This cover closes the front of a 12 mm air cylinder, guides its 5.96 mm rod and ends the outward stroke. Datum: the body's front face, measured inward.

- Bore: 14 mm wide to 5.2 deep, then a 20° ramp to 13 mm, which continues to 22.
- A brass washer and a circlip hold the cover from outside. The washer's inner face is at 3.8, and its collar, 8.9 mm across, reaches 1 mm further in.
- Seals: an O-ring 10.5 × 1.5 toward the bore, and a lip seal 6 × 9 × 2.5 on the rod, fitted from outside.
- The stroke ends when a rubber ring on the piston, 10 mm across, meets the cover at 19 deep, with up to 300 N.
- Air enters from the side at 20 deep through a 2.2 or 2.5 mm hole and must reach the piston.
- 0.7 MPa, proof 1.05 MPa.
- Output: 12,000 a year.

Seal seat, rod bore and O-ring groove must share one axis, so they are turned in one chucking from aluminium 6061-T6. The nose follows, and the cover is then anodised.

It is 15.2 mm long, because it has to reach from the washer at 3.8 to the stop at 19. That length is useful: behind the seal, about 11 mm of reamed 6 mm bore guides the rod with 0.04 mm of play.

The outer part fills the 13 mm seat at 12.94 mm and carries the O-ring in a groove 10.6 mm across. The cord has 1.2 mm of room, a squeeze of a fifth. From there inward the nose is only 10.5 mm across, which leaves a ring of 1.25 mm for the air around it.

A 13.9 mm rim ends in a cone that matches the ramp and stops the cover from sliding inward. The seal's recess is 3.8 mm deep. With the collar in place, 2.8 mm remain for the 2.5 mm seal.

CAD program (build123d, mm):

```python
"""Rod cover. Origin: its outer face."""

import math
from build123d import *

STROKE = 50
TRAVEL = STROKE + 0.5  # from bumper to bumper: the middle of the stroke's tolerance, +1/0
LEAD_IN = 0.3
RAMP_ANGLE = 20  # lead-ins for the seals, as in ISO 3601-2
CLIP_EDGE = 1.3
CLIP_T = 1
CLIP_FACE = CLIP_EDGE + CLIP_T
ROD_D = 6
ROD_L = 72
ROD_X = 0.5
CUSHION_T = 2
PISTON_X = ROD_X - ROD_L
SUPPORT_T = 1.5
GLAND_X = -CLIP_FACE - SUPPORT_T
GLAND_D, GLAND_NOSE_D, GLAND_SEAT = 12.94, 10.5, 7.6
GLAND_RIM_D, GLAND_RIM = 13.9, 1.2  # its cone stops on the ramp in the mouth
GLAND_L = GLAND_X - (PISTON_X + CUSHION_T + TRAVEL)  # its nose ends the stroke
ROD_SEAL_D = 9
ROD_SEAL_ROOM = 3.8
RING_GROOVE_D = 10.6
RING_GROOVE_W = 2
RING_LAND = 1.4
DOWN = (Align.CENTER, Align.CENTER, Align.MAX)
ON_BASE = (180, 0, 0)


def bored(d, depth, mouth=0):
    """A flat-bottomed or through hole with a chamfered mouth, down from each current location."""
    Cylinder(d / 2, depth, align=DOWN, mode=Mode.SUBTRACT)
    if mouth:
        Cone(d / 2, d / 2 + mouth, mouth, align=DOWN, mode=Mode.SUBTRACT)


def ramp_length(wide, narrow):
    return (wide - narrow) / 2 / math.tan(math.radians(RAMP_ANGLE))


def half_section(points):
    """The (radius, z) outline of a round piece."""
    with BuildSketch(Plane.XZ, mode=Mode.PRIVATE) as outline:
        with BuildLine():
            Polyline(*points, close=True)
        make_face()
    return outline.sketch


def ring_groove(r, end):
    """The corners of an O-ring groove that lies one land above z = end."""
    return [(r, end + RING_LAND + RING_GROOVE_W), (RING_GROOVE_D / 2, end + RING_LAND + RING_GROOVE_W), (RING_GROOVE_D / 2, end + RING_LAND), (r, end + RING_LAND)]


rim, r, nose, c = GLAND_RIM_D / 2, GLAND_D / 2, GLAND_NOSE_D / 2, LEAD_IN
with BuildPart() as gland:
    revolve(half_section([(0, 0), (rim - c, 0), (rim, -c), (rim, -GLAND_RIM), (r, -GLAND_RIM - ramp_length(GLAND_RIM_D, GLAND_D)), *ring_groove(r, -GLAND_SEAT),
                          (r, c - GLAND_SEAT), (r - c, -GLAND_SEAT), (nose, -GLAND_SEAT), (nose, c - GLAND_L), (nose - c, -GLAND_L), (0, -GLAND_L)]), axis=Axis.Z)
    bored(ROD_D, GLAND_L)
    bored(ROD_SEAL_D, ROD_SEAL_ROOM, LEAD_IN)
    with Locations(Location((0, 0, -GLAND_L), ON_BASE)):
        bored(ROD_D, LEAD_IN, LEAD_IN)

result = gland.part
```
